Left- and right-handed welders share one handheld extruder, so its side grip must swing round the tool and lock anywhere. This part carries the grip. Distances run forward from the last cooling fin.

- It turns on a guard tube of Ø78, from 38° above level on the left, under the tool, to 38° above level on the right.
- Keep clear of the guard's rear screw heads, which end at 8 mm, and of its cooling slots, which begin at 52.
- The guard's front screws, at 42 mm and 16° above level on each side, must be reachable with a key.
- Grip: it has an M10 stud, whose tip locks against the guard at 26 mm with an estimated 2 kN. The grip's face is then 61 mm from the axis.
- The user pushes on the grip with up to 200 N.
- A hot-air tube passes 55 mm above the axis.
- 1,000 a year.

One stud can both hold the grip and lock the swing if it screws right through the collar and presses on the guard. So this is a ring with a threaded boss. Milled from solid, most of the block would become chips; at 1,000 a year a casting in A356 pays. It parts in the plane of the stud, with 2° of draft to either side, and only bore, ends, boss face and holes are machined.

The bore is 78.2 mm, free to turn. The ring runs from 9 to 50 mm, between screw heads and slots. Its wall is 2.8 to 3.7 mm. The stud's 2 kN pulls each side of the ring with 1 kN: across a key hole, 1,000 / (35 x 2.8) = 10 MPa. Bending is far worse, as the ring is loose on the guard. A free ring with a mean wall of 3.3 mm would see 0.18 x 2,000 x 40.7 / (41 x 3.3² / 6) = 197 MPa at its sides, about the yield of A356-T6. The guard stops the sides after 0.1 mm each, so the true stress is lower, but by how much is not worked out. The casting therefore needs the T6 treatment, and the ring is to be tested at the full 2 kN; if it stays bent, a wall 1.5 mm thicker halves the stress.

The boss ends 58 mm from the axis, 3 mm short of the grip, so the stud always reaches the guard first. It gives the M10 thread 19 mm. Two 6 mm holes admit the key. Only friction holds the swing; that is to be tested.

CAD program (build123d, mm):

```python
"""Handle collar.

Its origin lies on the guard's axis at the ring's rear end, 9 mm ahead of the last cooling fin; z points forward, x left along the stud, y up.
Stations (x of the tool, as in COLLAR_X) count from the rear of the tool; the last fin ends at 455.
"""

from math import cos, radians, sin, tan
from build123d import *

CAST_STOCK = 1.5  # on the machined faces of castings
DRAFT = 2
GUARD_D = 78
GUARD_SCREWS = [(x, angle) for x in (459.5, 497) for angle in (16, 164)]
COLLAR_X, COLLAR_WIDTH, COLLAR_D, COLLAR_BOSS_Y = 464, 41, 85.5, 58
COLLAR_BORE, COLLAR_BOSS, KEY_HOLE = GUARD_D + 0.2, 22, 6
SIDE_GRIP_X = 481
FORWARD = (1, 0, 0)
LEFT = (0, 1, 0)


def station(x, y=0, z=0):
    """The plane across the tool at x, looking forward."""
    return Plane((x, y, z), x_dir=LEFT, z_dir=FORWARD)


def polar(diameter, count, start=0):
    return [(diameter / 2 * cos(radians(start + 360 * k / count)), diameter / 2 * sin(radians(start + 360 * k / count))) for k in range(count)]


def seen_from(frame, plane):
    """The plane in the coordinates of a piece that is built on frame."""
    return Plane(frame.location.inverse() * plane.location)


def outline(points, plane=Plane.XY, radius=0):
    with BuildSketch(plane) as sketch:
        turn = sum(a[0] * b[1] - a[1] * b[0] for a, b in zip(points, [*points[1:], points[0]]))
        Polygon(*(points if turn > 0 else points[::-1]), align=None)
        if radius:
            fillet(sketch.vertices(), radius)
    return sketch.sketch


def turned(profile, mode=Mode.ADD):
    """Revolves a profile of (diameter, z) about z; it is closed along the axis, and a third number rounds a corner."""
    with BuildSketch(Plane.XZ) as section:
        add(outline([(0, profile[0][1]), *((d / 2, z) for d, z, *_ in profile if d), (0, profile[-1][1])]))
        for d, z, radius in (corner for corner in profile if len(corner) == 3):
            fillet(section.vertices().sort_by_distance((d / 2, z))[0], radius)
    return revolve(section.sketch, Axis.Z, mode=mode)


def boss(d, at, way, length, end_d=None, mode=Mode.ADD):
    plane = Plane(at, z_dir=way)
    add(Solid.make_cone(d / 2, end_d / 2, length, plane) if end_d else Solid.make_cylinder(d / 2, length, plane), mode=mode)


def drill(d, at, way, depth, end_d=None):
    boss(d, at, way, depth, end_d, Mode.SUBTRACT)


def holes(d, places, z0, z1):
    """Holes along z at places (x, y)."""
    add([Solid.make_cylinder(d / 2, z1 - z0, Plane((x, y, z0))) for x, y in places], mode=Mode.SUBTRACT)


def lean(height, draft=DRAFT):
    """How far a drafted wall leans over its height."""
    return height * tan(radians(draft))


def block(xs, ys, zs, mode=Mode.ADD, on=Plane.XY):
    corner, size = zip(*((min(span), abs(span[1] - span[0])) for span in (xs, ys, zs)))
    add(on.location * Solid.make_box(*size, Plane(corner)), mode=mode)


def guard_screw_plane(x, angle):
    out = Vector(0, *polar(2, 1, angle)[0])
    return Plane(out * (GUARD_D / 2 - 0.2) + (x, 0, 0), z_dir=out)


def collar_casting():
    """Parts in the plane of the stud."""
    stud, end, half = SIDE_GRIP_X - COLLAR_X, COLLAR_BOSS_Y + CAST_STOCK, COLLAR_BOSS / 2
    levels = (-CAST_STOCK, stud, COLLAR_WIDTH + CAST_STOCK)
    with BuildPart() as part:
        turned([(COLLAR_D - 2 * lean(abs(z - stud)), z) for z in levels])
        extrude(outline([(28, -24), (end, -half), (end, half), (28, 24)], Plane.XY.offset(stud)), half, both=True, taper=DRAFT)
        for kind in (GeomType.LINE, GeomType.CIRCLE):  # the boss's edges, then its root
            fillet([edge for edge in part.edges().filter_by(kind) if abs(abs(edge.center().Z - stud) - half) < 0.1 and abs(edge.center().Y) > 1], 3)
        turned([(COLLAR_BORE - 2 * CAST_STOCK - 2 * lean(COLLAR_WIDTH / 2 - abs(z - stud)), z) for z in levels], Mode.SUBTRACT)
    return part.part


with BuildPart() as part:
    add(collar_casting())
    block((-COLLAR_D, COLLAR_BOSS_Y), (-COLLAR_D, COLLAR_D), (0, COLLAR_WIDTH), Mode.INTERSECT)
    holes(COLLAR_BORE, [(0, 0)], 0, COLLAR_WIDTH)
    drill(10, (0, 0, SIDE_GRIP_X - COLLAR_X), (1, 0, 0), COLLAR_BOSS_Y)
    for place in GUARD_SCREWS[2:]:  # a key reaches the guard's front screws
        head = seen_from(station(COLLAR_X), guard_screw_plane(*place))
        drill(KEY_HOLE, head.offset(-1).origin, head.z_dir, 6)

result = part.part
```
